A hydraulic plug pushes into a round connector and has to lock by itself. Design the piece that locks it.

From the connector's axis: the body is 15 mm across, with a 10 mm mouth. Two slots, 1.2 mm wide, cut across it on opposite sides. Their floors are parallel and 8 mm apart, until 3.7 mm past the axis, where they turn inward at 40°. The plug has a 7.9 mm shank behind a 9.8 mm collar. The collar must push past your part and then be held behind it. At 80 bar, the proof pressure, the fluid pushes the plug out with about 400 N.

It should go on from the side without tools and not drop off when the plug is out. Damp, dusty, -40 to 120 °C. 100,000 a year.

A U of spring wire, 1.1 mm thick, fits the slots with 0.1 mm to spare. Its legs lie 8 mm apart inside, on the slots' floors and just clear of the shank.

The collar spreads each leg by 0.9 mm. The U's base is set 10 mm from the axis, so the base bends too and the stress stays near 206,000 × 0.55 × 0.9 / (10²/3 + 10 × 4.55) = 1,300 MPa. That is high, but within hard-drawn spring wire. Once locked, 400 N shears the two legs at four sections of 0.95 mm², about 105 MPa.

Past the axis each leg hooks inward at 40°, following the slot, and closes to about 5.9 mm, which keeps the clip on. The tips flare out again to lead it over the body. All bends have a 2.2 mm centreline radius. The wire is phosphated.

The part in CadQuery (millimetres):

```python
"""Clip."""

import math

import cadquery as cq

SLOT_X = 4
CLIP_D = 1.1
CLIP_BOW, CLIP_KNEE, CLIP_HOOK, CLIP_TIP, CLIP_ANGLE, CLIP_BEND = 10, 4.2, 2.7, 3, 40, 2.2


def polar(centre, r, angle):
    """The point at this distance and angle, in degrees, from a centre in the clip's plane."""
    a = math.radians(angle)
    return (centre[0] + r * math.cos(a), centre[1] + r * math.sin(a))


def clip_leg():
    """From the flared tip, which leads the leg past the mouth, over the hook to the bow."""
    knee = (-CLIP_KNEE, SLOT_X + CLIP_D / 2)
    hook = polar(knee, CLIP_HOOK, 180 + CLIP_ANGLE)
    return [polar(hook, CLIP_TIP, 180 - CLIP_ANGLE), hook, knee, (CLIP_BOW, knee[1])]


leg = clip_leg()
points = [cq.Vector(u, v, 0) for u, v in leg + [(u, -v) for u, v in leg[::-1]]]
path = cq.Wire.makePolygon(points).fillet(CLIP_BEND)

result = (
    cq.Workplane(cq.Plane(origin=points[0], xDir=(0, 0, 1), normal=points[1] - points[0]))
    .circle(CLIP_D / 2)
    .sweep(path)
)
```
